The tyre gives a 14 kg indoor robot its grip on smooth, dusty floors.

1. Rim: glass-filled nylon, 26 mm wide, 106 mm across in the middle and 105.4 mm at its edges.
2. Rolling diameter: 120 mm, which sets the robot's speed and its distance count.
3. Wheel arch: 33.5 mm wide, and 3.5 mm clear of the rolling circle ahead and behind.
4. Load: 47 N. It must push with 19 N on a 5 mm step, and the motor can give 50 N at peak.
5. It must not creep round the rim or come off when the robot turns on the spot.
6. No marks on light floors; resists floor cleaner.
7. Fine dust must not turn the tread into a smooth, sliding band.

Two wheels a robot make 4,000 a year.

The push of 19 N at 47 N of load needs a grip of 0.40, on floors with some dust. Where the tyre itself climbs the 5 mm step, the edge meets it 23.6 degrees ahead of its lowest point (cosine 55/60), and the grip must be tan 23.6° = 0.44. I use TPU, which grips, wears slowly and can be had in non-marking grades.

A stretched-on ring could creep under the motor's peak. I mould the tyre over the finished hub instead, with a TPU grade that bonds to nylon. The rim's raised middle adds a hold against sideways forces.

The tyre is 26 mm wide and 7 mm thick. Its surface is slightly crowned: 120 mm across in the middle, and 0.4 mm less in radius toward the edges. The rolling diameter is thus set at the middle. The edges are bevelled by about 2 mm.

Each side has 20 notches, 4 mm wide, 2.1 to 2.2 mm deep (less at the bevel) and 10 mm long, which give dust somewhere to go. The two rows are staggered by half a pitch, and a plain band of 6 mm runs between them, so the wheel rolls without a beat. Below the notches at least 4.7 mm of TPU remain.

CAD program (build123d, mm):

```python
"""Tyre. The axle is the z axis, and the tyre's middle lies at z = 48."""

import math
from build123d import *

DRAFT = 1  # degrees
WHEEL_D = 120
WHEEL_W = 26
WHEEL_Z, RIM_R = 48, 53
CUT = Mode.SUBTRACT


def prism(sketch, z0, z1, angle=DRAFT):
    """The sketch, true to size at z0, drawn out to z1 and narrowing by the draft angle."""
    with BuildPart() as part:
        extrude(Pos(0, 0, z0) * sketch, z1 - z0, dir=(0, 0, 1))
        if angle:
            neutral = Plane((0, 0, z0), z_dir=(0, 0, z1 - z0))
            draft(part.faces().filter_by(lambda f: abs(f.normal_at().Z) < 0.01), neutral, angle)
    return part.part


def block(x0, x1, y0, y1, z0, z1, r=0, angle=DRAFT):
    with BuildSketch() as outline, Locations(((x0 + x1) / 2, (y0 + y1) / 2)):
        RectangleRounded(abs(x1 - x0), abs(y1 - y0), r) if r else Rectangle(abs(x1 - x0), abs(y1 - y0))
    return prism(outline.sketch, z0, z1, angle)


def turned(*profile):
    """A solid of revolution about z, from (radius, z) corners."""
    with BuildPart() as part:
        with BuildSketch(Plane.XZ):
            Polygon(*profile, align=None)
        revolve(axis=Axis.Z)
    return part.part


z0, z1, r = WHEEL_Z - WHEEL_W / 2, WHEEL_Z + WHEEL_W / 2, WHEEL_D / 2
with BuildPart() as tyre:
    add(turned((RIM_R - 0.3, z0), (r - 2, z0), (r - 0.4, z0 + 2), (r, WHEEL_Z), (r - 0.4, z1 - 2), (r - 2, z1), (RIM_R - 0.3, z1), (RIM_R, WHEEL_Z)))
    for z, turn in ((z0, 0), (z1, 9)):  # staggered tread
        notch = block(r - 2.5, r + 2, -2, 2, z, z + math.copysign(10, WHEEL_Z - z))
        add([Rot(0, 0, turn + 18 * k) * notch for k in range(20)], mode=CUT)

result = tyre.part
```
